This plate is the floor of a small indoor rover and carries every other unit. From its middle, with x forward and y left in mm, it meets: 16 mm frame brackets, M3 at (±57, ±47); a caster, M4 at x 40.5 and 60.5, y ±18.5; circuit boards 3 mm above it with bare solder joints beneath, M2 at (-31.3, -42.5), (-30.1, 5.8), (20.7, -37.4), (20.7, -9.4) and (35.8, 2.4); a clamp, M3 at (55, 0) and a 3 mm peg at (55, 9), which pulls up with 40 N at x 74.5; 12 x 4 tenons at (5.5, ±28); sockets 4.5 wide at (2.3, -5.5) and (29, 0.8), 14 long, and at (-10.8, -7), 10 long; four 1.2 mm leads at (30.5, -19.5); and a latch pin at (-41, 29.5). The 66 mm tyres start at y ±53.5 on an axle at x -10.5, 15 mm below; 50 are needed yearly.

Live solder joints less than 3 mm above the plate call for an insulator, and fifty a year for a process without tools: 2 mm cast acrylic, laser cut. At 130 x 110 mm, the frame screws lie 8 mm from each edge, half a bracket's width.

A plain rectangle would overlap each tyre by 1.5 mm. Recesses from x -49 to 26.5, 9.5 mm deep, leave 8 mm instead. The tenon slots have 0.3 mm of play all round and the socket windows 0.8 mm. The leads share a 10 x 4 mm slot.

The clamp's 40 N acts ahead of the front brackets, so each takes 40 x 131.5 / 114 / 2 = 23 N. Outboard of the caster screws that is 23 x 28.5 = 656 N mm, or about 55 MPa over the 18 mm left between the rear caster hole and the front edge, against roughly 70 for cast acrylic. The front caster holes also leave only 2.35 mm to the edge. This corner needs a pull test.

CAD program (CadQuery, mm):

```python
"""Deck."""

import cadquery as cq

RIGHT, LEFT = -1, 1
SIDES = (RIGHT, LEFT)
M2_HOLE, M3_HOLE, M4_HOLE = 2.4, 3.4, 4.3
PLATE_T = 2
DECK_L = 130
DECK_W = 110
RELIEF_X, RELIEF_DEPTH = (-49, 26.5), 9.5
SIDE_Y = 26
WIRE_SLOT_AT, WIRE_SLOT_L, WIRE_SLOT_W = (30.5, -19.5), 10, 4
BRACKET_W = 16
BRACKET_HOLE = 21
BRACKET_X = (DECK_L - BRACKET_W) / 2
AXLE_X = -10.5
MOTOR_SPACER_T = 4
TENON_X, TENON_W, TENON_PLAY = 16, 12, 0.3  # each motor spacer stands in a slot of the deck, which takes a knock on the wheel off the side plate
CASTER_PLATE_X = 50.5
CASTER_PITCH = (20, 37)
CASTER_SCREWS = [(CASTER_PLATE_X + e * CASTER_PITCH[0] / 2, s * CASTER_PITCH[1] / 2) for e in SIDES for s in SIDES]
CLAMP_X = 55
PEG_D, PEG_Y = 3, 9
UNO_AT = (-45.3, -45)
UNO_HOLES = [(13.97, 2.54), (15.24, 50.8), (66.04, 7.62), (66.04, 35.56)]
DRIVER_AT = (37.2, -0.8)
DRIVER_HOLE = (-1.4, 3.2)
TO_DRIVER_AT, TO_RADIO_AT, DRIVER_INLET_AT = (47, 39.5), (34, 38), (-8.8, 1.6)  # keyed sockets under the boards, reached through the deck
DRIVER_POLES, RADIO_POLES, WINDOW_PLAY = 6, 4, 0.8
PH_PITCH = 2
PH_W = 4.5
PH_OFFSET = 0.55
BANK_AT = (-11.5, 29.5)
LATCH_X = -31
RELEASE_D = 4


def deck_holes():
    """(x, y, diameter) of every round hole in the deck."""
    return ([(e * BRACKET_X, s * (SIDE_Y + BRACKET_HOLE), M3_HOLE) for e in SIDES for s in SIDES]
            + [(x, y, M4_HOLE) for x, y in CASTER_SCREWS]
            + [(x, y, M2_HOLE) for x, y in board_screws()]
            + [(CLAMP_X, 0, M3_HOLE), (CLAMP_X, PEG_Y, PEG_D + 0.3), (BANK_AT[0] + LATCH_X + 1.5, BANK_AT[1], RELEASE_D)])


def board_screws():
    return [(UNO_AT[0] + x, UNO_AT[1] + y) for x, y in UNO_HOLES] + [(DRIVER_AT[0] + DRIVER_HOLE[0], DRIVER_AT[1] + DRIVER_HOLE[1])]


def board_sockets():
    """(x, y, poles) of the sockets that hang under the controller and the driver."""
    return [(board[0] + x, board[1] + y, poles) for board, (x, y), poles in
            ((UNO_AT, TO_DRIVER_AT, DRIVER_POLES), (DRIVER_AT, DRIVER_INLET_AT, DRIVER_POLES), (UNO_AT, TO_RADIO_AT, RADIO_POLES))]


def rounded_block(x, y, length, width, radius):
    """Block as thick as the deck, centred on (x, y), with rounded upright edges."""
    return cq.Workplane("XY").center(x, y).rect(length, width).extrude(PLATE_T).edges("|Z").fillet(radius)


deck = cq.Workplane("XY").rect(DECK_L, DECK_W).extrude(PLATE_T)
for s in SIDES:
    deck = deck.cut(rounded_block(sum(RELIEF_X) / 2, s * DECK_W / 2, RELIEF_X[1] - RELIEF_X[0], 2 * RELIEF_DEPTH, 1))
    deck = deck.cut(rounded_block(AXLE_X + TENON_X, s * (SIDE_Y + MOTOR_SPACER_T / 2),
                                  TENON_W + 2 * TENON_PLAY, MOTOR_SPACER_T + 2 * TENON_PLAY, 0.6))
deck = deck.pushPoints([WIRE_SLOT_AT]).slot2D(WIRE_SLOT_L, WIRE_SLOT_W).cutBlind(PLATE_T)
for x, y, poles in board_sockets():
    deck = deck.cut(rounded_block(x + PH_OFFSET, y, PH_W + 2 * WINDOW_PLAY, (poles + 1) * PH_PITCH + 2 * WINDOW_PLAY, 1))
for x, y, d in deck_holes():
    deck = deck.pushPoints([(x, y)]).circle(d / 2).cutBlind(PLATE_T)

result = deck
```
